- Covers the left track of a low mining dozer and carries its controls, flush with the surface.
- Datum: x rearward from the beacon's centre; v outward along the top from its edge at the hull, which is level with the deck.
- Flush parts, all centred on v 126: beacon base, 188 diameter, x 0; cover 350 × 200, x 290; control lid with hinge strip, 426 × 200, x 728.
- Stop button, 40 diameter, x 1,143, v 68. It sits below the surface and must be reached by hand.
- Track shoes run 191 below deck level, from 25 to 325 outside the hull.
- Ribs join it from below at x -942, -242 and 1,008.
- A ledge, 8 thick, is welded under the top from x -117 to 968 and v 10 to 242, and carries the flush parts. A rail under the inner edge, from x -992 to 1,058, is bolted to the hull.
- Room along the hull: x -1,400 to 1,300.
- Falling rock, mud, a person standing on it. 20 a year.

Rock lands on this part and people stand on it, so it is 8 mm S355. One bend makes both the top and the outer skirt. Every opening is laser-cut in the flat blank, and all stay well inside the bend.

The top slopes outward by 5.5 degrees, so water and grit run off. The skirt ends 67 mm above the shoes, which leaves a way out for stones that the track carries up.

Openings are 4 mm larger than their covers, for a 2 mm gap all round. A triangular opening lies over the stop button. Its edges are at least 17 mm from the button's head, so a hand reaches it while the plate around takes the knocks.

Both ends of the top taper beyond the skirt to 30 mm at the tips, so the tips draw in from a sidewall. The skirt itself still ends square, at x -1,082 and 1,083, where its upright edges stand 44 mm outside the taper and can hook one. Each end must get an upright 8 mm plate, welded to the skirt, shaped to the bend and slanting inward by 45 mm over a length of 45. The front one stands on the lip that is welded inside the skirt there, 12 mm above the skirt's lower edge, and the bit of edge left below it is bevelled.

The model, in CadQuery:

```python
"""Left fender, in the machine's coordinates: the beacon's centre is at x 2192 and the deck at z 786.

The left side is -y, so v starts at y -477 and runs towards -y."""

import math
import cadquery as cq

DECK = 786
FENDER_T, FENDER_IN, FENDER_OUT, FENDER_SLOPE, FENDER_R, SKIRT_Z = 8, 477, 798, 5.5, 28, 662
FENDER_X, SKIRT_X = (948, 3450), (1110, 3275)
FENDER_V = 126
BEACON_X = 2192
BEACON_BASE_D = 188
FENDER_COVER = (2482, 350, 200)
PANEL_OPENING = (2920, 426, 200)
REAR_OPENING = [(3298, 28), (3412, 28), (3298, 205)]
REAR_OPENING_R = 10


def fender_top(flat):
    """Lay a flat piece on the fender's sloping face; its local y is -v."""
    return flat.rotate((0, 0, 0), (1, 0, 0), FENDER_SLOPE).translate((0, -FENDER_IN, DECK))


def fender_knee():
    """How far down the slope the bend begins."""
    return (FENDER_OUT - FENDER_IN) / math.cos(math.radians(FENDER_SLOPE)) - (FENDER_R + FENDER_T) * math.tan(math.radians(45 - FENDER_SLOPE / 2))


def bent_plate():
    """The sloping top and the skirt, bent from one plate."""
    slope = math.radians(FENDER_SLOPE)
    corner_z = DECK - (FENDER_OUT - FENDER_IN) * math.tan(slope)
    outer = (-FENDER_OUT, corner_z)
    inner = (-FENDER_OUT + FENDER_T, corner_z + FENDER_T * math.tan(slope) - FENDER_T / math.cos(slope))
    middle = sum(SKIRT_X) / 2
    return (
        cq.Workplane("YZ", origin=(SKIRT_X[0], 0, 0))
        .polyline([
            (-FENDER_IN, DECK),
            outer,
            (-FENDER_OUT, SKIRT_Z),
            (-FENDER_OUT + FENDER_T, SKIRT_Z),
            inner,
            (-FENDER_IN + FENDER_T * math.sin(slope), DECK - FENDER_T * math.cos(slope)),
        ])
        .close()
        .extrude(SKIRT_X[1] - SKIRT_X[0])
        .edges(cq.selectors.NearestToPointSelector((middle, *outer)))
        .fillet(FENDER_R + FENDER_T)
        .edges(cq.selectors.NearestToPointSelector((middle, *inner)))
        .fillet(FENDER_R)
    )


def make_left_fender():
    part = bent_plate()

    # the slanted ends
    for tip, skirt, end in zip(FENDER_X, SKIRT_X, "<>"):
        slanted = (
            cq.Workplane("XY")
            .polyline([(skirt, 0), (tip, 0), (tip, -30), (skirt, -(fender_knee() - 12))])
            .close()
            .extrude(-FENDER_T)
            .edges(f"|Z and {end}X and (not >Y)")
            .fillet(20)
        )
        part = part.union(fender_top(slanted))

    openings = cq.Workplane("XY").polyline([(x, -v) for x, v in REAR_OPENING]).close().extrude(-FENDER_T)
    openings = openings.edges("|Z").fillet(REAR_OPENING_R)
    part = part.cut(fender_top(openings))

    for x, length, width in (FENDER_COVER, PANEL_OPENING):
        opening = (
            cq.Workplane("XY")
            .center(x, -FENDER_V)
            .rect(length + 4, width + 4)
            .extrude(-FENDER_T)
            .edges("|Z")
            .fillet(10)
        )
        part = part.cut(fender_top(opening))

    beacon = cq.Workplane("XY").center(BEACON_X, -FENDER_V).circle(BEACON_BASE_D / 2 + 2).extrude(-FENDER_T)
    return part.cut(fender_top(beacon))


result = make_left_fender()
```
